This part closes the back of a robot's aluminium gear case and carries three 13 kg servo motors. The central shaft is the datum. Seen from the gears, the motors' axes lie 150 mm out at 90°, 195° and 345°; each motor has a 110 mm pilot, a 140 mm square flange and four M8 screws on a 165 mm circle. The case is a 258 mm round with a 160 mm square lobe at each motor. It has seven M8 threads: at radius 117.5 mm and 37.5°, 142.5°, 255° and 285°, and 69 mm beyond the motors' centres, upward, left and right. Two 8 mm pins stand out 10 mm at radius 118 mm: a round one at 305°, and at 235° a diamond pin, relieved toward the round one. A 35 × 62 × 14 bearing with a 1 mm shim sits on the central shaft, inside the part. The case holds semi-fluid grease, which needs a filling and a venting point. 300 a year.

The plate is aluminium like the case, so that both grow alike and the pins keep the motors in line with the shafts. When 40 K warmer, the motors' 150 mm grow 0.07 mm more than the steel gears do, which only adds 0.05 mm of backlash. The outline is laser-cut from 20 mm 6061-T6; everything that locates is then bored from both sides.

Three 110.1 mm bores centre the motors, and two reamed holes fit the case's pins. The motors' threads are blind, 13 mm deep, so grease can't creep out along the screws.

Three of the case's screws lie partly under the motors' flanges. All seven heads are therefore sunk 9 mm, and the motors sit flat.

The bearing's pocket is 62.02 mm wide and 15 deep, for ring and shim. The ring slides, so a chosen shim can take up the shafts' end play. A 54 mm recess goes on to 17 mm, clear of the turning hub, and a 3 mm floor stays closed.

Two M10 × 1 ports, 80 mm below the centre and 58 above, serve for filling and venting.

The part in build123d (millimetres):

```python
"""Motor plate. x runs along the central shaft toward the gears, y to the right as seen from them, z up; the face on the case lies at x = -485."""

import math
from typing import NamedTuple
from build123d import *

STOCK = 3
LEAD_IN = 1
SLIDING = 0.02
PILOT_PLAY = 0.2  # on a milled pilot; the motors' pilots get half of it
PITCHES = {3: 0.5, 4: 0.7, 5: 0.8, 6: 1, 8: 1.25, 10: 1.5, 12: 1.75, 16: 2, 20: 2.5, 24: 3}
CLEAR = {3: 3.4, 4: 4.5, 5: 5.5, 6: 6.6, 8: 9, 10: 11, 12: 13.5, 16: 17.5, 20: 22, 24: 26}
SINK = {5: 10, 6: 11, 8: 15, 10: 18, 12: 20, 16: 26, 20: 33, 24: 48}
X, Y, Z = Vector(1, 0, 0), Vector(0, 1, 0), Vector(0, 0, 1)


def frame(at, way):
    """A plane at a point, with its z along way."""
    return Plane(at, Y if abs(way.X) > 0.9 else X, way)


def polar(radius, angle):
    return radius * math.cos(math.radians(angle)), radius * math.sin(math.radians(angle))


def around(at, way, circle, angles, first=0):
    """Points on a bolt circle: so many at even steps, or at the angles listed."""
    if isinstance(angles, int):
        angles = [360 * k / angles for k in range(angles)]
    return [frame(at, way).from_local_coords(polar(circle / 2, first + a)) for a in angles]


def runs(corners):
    """A closed outline as (start, end, arc centre or None). A corner's third figure is its radius, or its chamfer if negative."""
    turns = []
    for before, corner, after in zip([corners[-1], *corners], corners, [*corners[1:], corners[0]]):
        here, size = Vector(*corner[:2]), corner[2] if len(corner) > 2 else 0
        back, on = ((Vector(*p[:2]) - here).normalized() for p in (before, after))
        half = math.radians(back.get_angle(on)) / 2
        leg = size / math.tan(half) if size > 0 else -size
        centre = here + (back + on).normalized() * (size / math.sin(half)) if size > 0 else None
        turns.append((here + back * leg, here + on * leg, centre))
    steps = [step for turn, following in zip(turns, [*turns[1:], turns[0]]) for step in (turn, (turn[1], following[0], None))]
    return [(a, b, centre) for a, b, centre in steps if (b - a).length > 1e-6]


def outline(corners, plane=Plane.XY):
    """The sketch inside an outline."""
    with BuildSketch(plane) as sketch:
        with BuildLine():
            for a, b, centre in runs(corners):
                if centre is None:
                    Line(a, b)
                else:
                    ThreePointArc(a, centre + ((a + b) / 2 - centre).normalized() * (a - centre).length, b)
        make_face()
    return sketch.sketch


def turned(profile, at=(0, 0, 0), way=Z):
    """A profile of (radius, height) revolved about way."""
    plane = frame(at, way)
    with BuildPart(mode=Mode.PRIVATE) as body:
        revolve(outline(profile, Plane(at, plane.x_dir, -plane.y_dir)), Axis(at, way))
    return body.part


class Holes(NamedTuple):
    """Like holes in a face that looks along way. kind: "through", "blind", "tap", "tap through", "ream" or "ream through".
    sink: a counterbore's depth; duct: how deep the drill goes, if not as usual."""

    way: Vector
    spots: list
    d: float
    depth: float
    kind: str = "through"
    sink: float = 0
    screw: int = 0
    fine: float = 0
    duct: float = 0

    @property
    def pitch(self):
        return self.fine or PITCHES.get(self.d, 0)

    @property
    def sink_d(self):
        return SINK[self.screw] if self.sink else 0

    @property
    def drill(self):
        if "ream" in self.kind:
            return self.d - (0.2 if self.d <= 13 else 0.5)
        return round(self.d - self.pitch + 0.01, 1) if "tap" in self.kind else self.d

    @property
    def drilled(self):
        return self.duct or self.depth + {"tap": 3 * self.pitch, "ream": 2}.get(self.kind, 0)

    def cutters(self):
        r, core = self.d / 2, self.drill / 2
        mouth = [(0, STOCK), (r, STOCK)]
        if self.sink:
            mouth = [(0, 40), (self.sink_d / 2, 40), (self.sink_d / 2, -self.sink), (r, -self.sink)]
        if "ream" in self.kind:
            mouth = [(0, 0.5), (r + 1, 0.5), (r, -0.5)]
        if "through" in self.kind:
            floor = [(r, -self.depth - 1), (0, -self.depth - 1)]
        else:
            floor = [(r, -self.depth), *[(core, -self.depth), (core, -self.drilled)] * (core < r), (0, -self.drilled - 0.6 * core)]
        tool = turned(mouth + floor)
        return [frame(spot, self.way) * tool for spot in self.spots]

    def heads(self, lift=0):
        """Where screws stand whose heads bear lift above the face."""
        return [frame(Vector(spot) + self.way * (lift - self.sink), self.way).location for spot in self.spots]

    def threads(self):
        return [{"male": False, "d": self.d, "pitch": self.pitch, "from": list(Vector(s) - self.way * self.sink), "to": list(Vector(s) - self.way * self.depth)} for s in self.spots if "tap" in self.kind]


def clearance(way, spots, screw, depth, sink=0):
    return Holes(way, spots, CLEAR[screw], depth, "through", sink, screw)


class Bore(NamedTuple):
    """A round recess, depth deep under a point, or a faced ring if depth is 0. boss: a spigot left standing in it, with a root radius; fit: a seat with a lead-in."""

    way: Vector
    at: tuple
    d: float
    depth: float = 0
    fit: bool = False
    boss: float = 0
    over: float = 12
    root: float = 0

    def cutters(self):
        r, inner = self.d / 2, self.boss / 2
        if self.boss:
            top = [(r, self.over), (0, self.over), (0, 0), (inner, 0, -LEAD_IN)] if self.over else [(r, 0.5), (inner - LEAD_IN - 0.5, 0.5), (inner, -LEAD_IN)]
            profile = [(inner, -self.depth, self.root), (r, -self.depth), *top]
        elif self.fit:
            profile = [(0, -self.depth), (r, -self.depth), (r, -LEAD_IN), (r + LEAD_IN + 0.5, 0.5), (0, 0.5)]
        else:
            profile = [(0, -self.depth), (r, -self.depth), (r, self.over), (0, self.over)]
        return [turned(profile, self.at, self.way)]


def grease_port(at, way, depth):
    return Holes(way, at, 10, depth, "tap through", fine=1)


def machine(features):
    """Takes holes, bores and flats off the part in hand."""
    for feature in features:
        add(feature.cutters(), mode=Mode.SUBTRACT, clean=False)


BARREL_D = 254
WRIST_MODULE, WRIST_PINION_TEETH, WRIST_WHEEL_TEETH = 2.5, 40, 80
WRIST_CENTRES = WRIST_MODULE * (WRIST_PINION_TEETH + WRIST_WHEEL_TEETH) / 2
MOTOR_ANGLES = {"R": 90, "B": 195, "T": -15}
MOTOR_AT = {axis: polar(WRIST_CENTRES, angle) for axis, angle in MOTOR_ANGLES.items()}
LOBE = 158
CASE_BACK = -485
MOTOR_FACE = -505
SMALL_PILOT = 110
SMALL_PCD = 165
PLATE_BOLTS = [*(polar(117.5, a) for a in (37.5, 142.5, 255, 285)), (0, WRIST_CENTRES + 69), *((MOTOR_AT[a][0] + s * 69, MOTOR_AT[a][1]) for a, s in (("B", -1), ("T", 1)))]
PLATE_PINS = Holes(-X, around((CASE_BACK, 0, 0), -X, 236, (55, 125)), 8, 11, "ream")


def trefoil(plane, grow=0):
    """The three motor lobes round the wheels."""
    with BuildSketch(plane) as sketch:
        Circle(BARREL_D / 2 + 1 + grow)
        with Locations(*MOTOR_AT.values()):
            RectangleRounded(LOBE + 2 * grow, LOBE + 2 * grow, 22 + grow)
        fillet([v for v in sketch.vertices() if abs(math.hypot(v.X, v.Y) - BARREL_D / 2 - 1 - grow) < 0.01], 11 - grow)
    return sketch.sketch


MOTOR_PLATE_T = CASE_BACK - MOTOR_FACE
MOTOR_PLATE_HOLES = clearance(-X, [(MOTOR_FACE, y, z) for y, z in PLATE_BOLTS], 8, MOTOR_PLATE_T, sink=9)
SMALL_MOTOR_TAPS = Holes(-X, [p for y, z in MOTOR_AT.values() for p in around((MOTOR_FACE, y, z), -X, SMALL_PCD, 4, 45)], 8, 13, "tap")
MOTOR_PLATE_PORTS = grease_port([(MOTOR_FACE, 0, z) for z in (-80, 58)], -X, MOTOR_PLATE_T)
WHEEL_SHIM = 1  # behind the last bearing, chosen to take up the three wheels' end play
MOTOR_PLATE_CUTS = [*[Bore(-X, (MOTOR_FACE, y, z), SMALL_PILOT + PILOT_PLAY / 2, MOTOR_PLATE_T + 0.5, fit=True) for y, z in MOTOR_AT.values()], MOTOR_PLATE_HOLES, SMALL_MOTOR_TAPS, MOTOR_PLATE_PORTS,
                    Bore(X, (CASE_BACK, 0, 0), 62 + SLIDING, 14 + WHEEL_SHIM, fit=True), Bore(X, (CASE_BACK, 0, 0), 54, 17), PLATE_PINS._replace(way=X)]

with BuildPart() as plate:
    extrude(trefoil(Plane.YZ.offset(MOTOR_FACE)), MOTOR_PLATE_T)
    machine(MOTOR_PLATE_CUTS)

result = plate.part
```
